Please design the endless track for a 570 g indoor robot that runs on two of them.

It runs round two end wheels with fixed axles 80 mm apart; there is no tensioner. Each wheel has a 14.2 mm radius and ten pockets at each end. The pockets start 5 mm from the wheel's middle plane and run out to its ends, 12 mm from that plane. They are 3.7 mm long at the rim, 2.4 mm near the floor and 1.9 mm deep. Between them lies a smooth land 10 mm wide. Three road wheels, also 10 mm wide, roll on the inside of the lower run.

The fender leaves 27 mm between its walls. Its skirts reach 14.3 mm below the axles and must stay 2 mm off the floor. A motor puts at most 0.06 N m into one end wheel. Floors are wood, tile and short carpet, with pet hair. 100,000 a year.

With fixed axles the track must supply its own tension for years, so it is natural rubber, which keeps its stretch. It is moulded 1.2 mm short between centres, a stretch of about 1%. The rubber must be about 70 Shore A, with a modulus near 6 MPa: band and pads average 44 mm² in section, which makes an estimated 6 x 44 x 0.0095 = 2.5 N a strand. At 60 Shore A it would be only about 1.5 N, and the slack strand would hang loose at the motor's limit. The motor's limit pulls 0.06 / 0.015 = 4 N, which still leaves the slack strand about 0.5 N.

The band is 24 mm wide and only 1.4 mm thick, so that it bends easily round the wheels. Two rows of 27 teeth, 1.8 mm high, fit the pockets. Their inner flanks stand about 0.25 mm off the land on each side and guide the track both ways.

Outside are 27 pads, 0.9 mm high in the middle, which put the floor 16.5 mm below the axles and the skirts 2.2 mm above it. Their crown drops 0.35 mm to the sides. The mould parts in the middle plane, and the rubber strips off the core over its teeth.

The model, in FreeCAD:

```python
"""Track."""

import math
import FreeCAD as App
import Part
from FreeCAD import Vector

AXLE_Y = 40
AXLE_Z = 16.5
TRACK_W, TRACK_IN_R, TRACK_OUT_R, PAD_W, PAD_L, PAD_CROWN = 24, 14.2, 15.6, 22, 6.4, 0.35
TRACK_TEETH, WHEEL_TEETH, TOOTH_H = 27, 10, 1.8  # two rows of teeth, which drive and guide
LANE_W, LANE_PLAY = 10, 0.25  # every wheel runs on the smooth lane between the rows, with so much play to each
TRACK_SPAN = 2 * AXLE_Y - 1.2  # as moulded; the axles stretch it 1 %, to about 2.5 N a strand
TRACK_PITCH = 2 * (2 * AXLE_Y) / (TRACK_TEETH - WHEEL_TEETH)
X = Vector(1, 0, 0)
Z = Vector(0, 0, 1)


def slope(degrees):
    return math.tan(math.radians(degrees))


def pad(at, along, across, width, depth, length, draft):
    """A rib, pad or pocket: width (along across) by depth at its start, which narrows by the draft."""
    wires = []
    for h in (0, length):
        less = h * slope(draft)
        centre = Vector(*at) + along * h
        u = across * (width / 2 - less)
        v = along.cross(across) * (depth / 2 - less)
        corners = [centre - u - v, centre + u - v, centre + u + v, centre - u + v]
        wires.append(Part.makePolygon(corners + corners[:1]))
    return Part.makeLoft(wires, True, True)


def track_places():
    """Where the track's teeth and pads stand; each place's z points away from the wheels."""
    radius, places = WHEEL_TEETH * TRACK_PITCH / math.tau, []
    half_round = TRACK_SPAN + math.pi * radius
    for k in range(TRACK_TEETH):
        half, run = divmod(TRACK_SPAN / 2 + 2 * half_round * k / TRACK_TEETH, half_round)
        turn = math.degrees(max(run - TRACK_SPAN, 0) / radius)
        strand = App.Placement(Vector(0, 0, 0), App.Rotation(X, 180 * half))
        y = min(run, TRACK_SPAN) - TRACK_SPAN / 2
        places.append(strand * App.Placement(Vector(0, y, 0), App.Rotation(X, 180 + turn)))
    return places


def slot(radius, width):
    """A solid with round ends about the ends of the track's span, centred across the track."""
    x, y = -width / 2, TRACK_SPAN / 2
    a, b = Vector(x, -y, -radius), Vector(x, y, -radius)
    c, d = Vector(x, y, radius), Vector(x, -y, radius)
    outline = Part.Wire([
        Part.LineSegment(a, b).toShape(),
        Part.Arc(b, Vector(x, y + radius, 0), c).toShape(),
        Part.LineSegment(c, d).toShape(),
        Part.Arc(d, Vector(x, -y - radius, 0), a).toShape(),
    ])
    return Part.Face(outline).extrude(X * width)


left = Vector(-PAD_W / 2, -PAD_L, AXLE_Z - PAD_CROWN)
right = Vector(PAD_W / 2, -PAD_L, AXLE_Z - PAD_CROWN)
low_right = Vector(PAD_W / 2 + 0.8, -PAD_L, TRACK_OUT_R - 0.8)
low_left = Vector(-PAD_W / 2 - 0.8, -PAD_L, TRACK_OUT_R - 0.8)
crown = Part.Arc(left, Vector(0, -PAD_L, AXLE_Z), right).toShape()
profile = Part.Wire([crown] + Part.makePolygon([right, low_right, low_left, left]).Edges)
tread = Part.Face(profile).extrude(Vector(0, 2 * PAD_L, 0))
tread = tread.common(pad((0, 0, TRACK_OUT_R - 1), Z, X, TRACK_W + 5, PAD_L + 1, 3, 20))
first, last = LANE_W / 2 + LANE_PLAY - 0.1, TRACK_W / 2 - 0.5
teeth = [pad((way * (first + last) / 2, 0, TRACK_IN_R + 0.4), -Z, X, last - first, 3.3, TOOTH_H + 0.4, 15) for way in (1, -1)]

track = slot(TRACK_OUT_R, TRACK_W)
track = track.makeChamfer(0.5, [e for e in track.Edges if e.BoundBox.XLength < 1])
track = track.cut(slot(TRACK_IN_R, 2 * TRACK_W))
track = track.multiFuse([solid.transformed(place.toMatrix()) for place in track_places() for solid in (tread, *teeth)])

result = track.removeSplitter()
Part.show(result)
```
